A robot's welded aluminium hull is lowered onto its frame and held along both lower edges. Design the edge member between the wheel wells.

- Datum: on the ground midway between the axles; x forward, y outward from the centreline, z up, in mm.
- Three frame brackets have their tops at z 289, with 6.6 mm holes at x 0 and ±240, y 372. Screws can only be driven from below.
- The hull's side wall comes down at y 449 to z 393; the wheel arches' outer skin reaches y 510 there.
- The wheel wells' flat walls bound the member at x ±372 at y 510, z 393, at x ±365 at y 415, z 393, and at x ±338 at y 430, z 290.
- The 50 kg hull sees 3 g, so about 250 N per screw.
- Left and right sides, 200 a year.

The member has to join a wide ledge above to screws further in below, so I fold it as an open channel from one sheet. A ledge runs in from y 510 to 415, which puts it 34 mm past the side wall's foot and gives that wall something to be welded to. From its outer edge a sloping face, 130 mm wide, leads down and in to y 430. A bottom flange then runs to y 347, 25 mm past the screw line.

2 mm 5052-H32 matches the hull for welding. The two bends stiffen it along its length. Across it, each screw pulls on the flat flange 58 mm from the lower bend: 250 N x 58 mm is 14.5 N m. Spread over some 125 mm of 2 mm sheet, that makes about 175 MPa, close to where 5052-H32 yields (160 to 190 MPa). The flange folds only at about 20 N m, so it holds at 3 g, but with little in hand.

Nobody can hold a nut inside the closed hull. The flange therefore has three 8.7 mm holes for pressed-in M6 nuts, and the screws come up from the brackets. The brackets' 6.6 mm holes let an M6 screw shift only 0.3 mm each way, while a welded hull and a welded frame easily differ by 1 to 2 mm, so some screws won't start. I have therefore asked the frame's designer for 10 mm holes, which allow 2 mm each way, with 18 mm washers under the screw heads. Such wide holes leave it to friction to keep the hull from sliding: at 3 N m a screw clamps with about 2.5 kN, which at a friction of 0.15 resists some 375 N, against the 250 N. Tightening much harder could dish the flange, as the nuts' 11 mm shoulders barely span a 10 mm hole. Ends and holes are symmetrical about x = 0, so one piece, turned round, serves both sides.

The model, in CadQuery:

```python
"""The sill on the right-hand side. Here y points to the left, so what the brief measures outward is negative."""

import math
import cadquery as cq

CLINCH = {5: (6.4, 8.7, 2), 6: (8.7, 11, 4)}  # self-clinching nuts: hole, diameter and height
SKIN, BEND_R = 2, 3  # thickness, inside radius
FLARE_Y = 510
SILL_Z, LEDGE_Z = 290, 393
SILL_X, LEDGE_X, SILL_Y = 338, 372, 430
SILL_SCREWS = (240, 372)
SLOPE_GAP, LEDGE_GAP = 0.9525, 1.3561  # what the ends of the slope and the ledge stay short of the wheel wells

# The slope runs from the ledge down to the screw flange
RUN, DROP = FLARE_Y - SILL_Y, LEDGE_Z - SILL_Z
SLOPE = math.hypot(RUN, DROP)
LEAN = math.atan2(DROP, RUN)
LEDGE_DEPTH = FLARE_Y - SILL_Y + 15

# How far the flats stay short of the corner lines, to make room for the bends
MID_R = BEND_R + SKIN / 2
LEDGE_BACK = MID_R / math.tan(LEAN / 2)
SILL_BACK = MID_R * math.tan(LEAN / 2)


def end_x(s, taper, length, gap):
    """Half the width of a tapered flat, at a distance s from the ledge's corner line."""
    return LEDGE_X - taper * s / length - gap * math.hypot(taper, length) / length


def flat(plane, s0, x0, s1, x1):
    """A trapezoid of sheet, centred on its plane."""
    return (
        cq.Workplane(plane)
        .polyline([(-x0, s0), (x0, s0), (x1, s1), (-x1, s1)])
        .close()
        .extrude(SKIN / 2, both=True)
    )


def bend(y, z, start, end, x):
    """A bend about an axis along x, between two angles."""
    def at(r, a):
        return y + r * math.cos(a), z + r * math.sin(a)

    middle, outer = (start + end) / 2, BEND_R + SKIN
    return (
        cq.Workplane("YZ")
        .moveTo(*at(BEND_R, start))
        .threePointArc(at(BEND_R, middle), at(BEND_R, end))
        .lineTo(*at(outer, end))
        .threePointArc(at(outer, middle), at(outer, start))
        .close()
        .extrude(x, both=True)
    )


slope_top = end_x(LEDGE_BACK, LEDGE_X - SILL_X, SLOPE, SLOPE_GAP)
slope_low = end_x(SLOPE - SILL_BACK, LEDGE_X - SILL_X, SLOPE, SLOPE_GAP)
slope = flat(
    cq.Plane(origin=(0, -FLARE_Y, LEDGE_Z), xDir=(1, 0, 0), normal=(0, DROP, RUN)),
    LEDGE_BACK, slope_top, SLOPE - SILL_BACK, slope_low,
)
ledge = flat(
    cq.Plane(origin=(0, -FLARE_Y, LEDGE_Z), xDir=(1, 0, 0), normal=(0, 0, 1)),
    LEDGE_BACK, end_x(LEDGE_BACK, 7.2, LEDGE_DEPTH, LEDGE_GAP),
    LEDGE_DEPTH, end_x(LEDGE_DEPTH, 7.2, LEDGE_DEPTH, LEDGE_GAP),
)
flange = flat(
    cq.Plane(origin=(0, -SILL_Y, SILL_Z), xDir=(1, 0, 0), normal=(0, 0, 1)),
    SILL_BACK, SILL_X, SILL_Y - SILL_SCREWS[1] + 25, SILL_X,
)

slope_angle = 1.5 * math.pi - LEAN
ledge_bend = bend(-FLARE_Y + LEDGE_BACK, LEDGE_Z - MID_R, math.pi / 2, slope_angle, slope_top)
sill_bend = bend(-SILL_Y + SILL_BACK, SILL_Z + MID_R, slope_angle, 1.5 * math.pi, slope_low)

screw_holes = (
    cq.Workplane("XY", origin=(0, 0, SILL_Z - 2))
    .pushPoints([(x, -SILL_SCREWS[1]) for x in (SILL_SCREWS[0], 0, -SILL_SCREWS[0])])
    .circle(CLINCH[6][0] / 2)
    .extrude(4)
)

result = slope.union(ledge_bend).union(ledge).union(sill_bend).union(flange).cut(screw_holes)
```
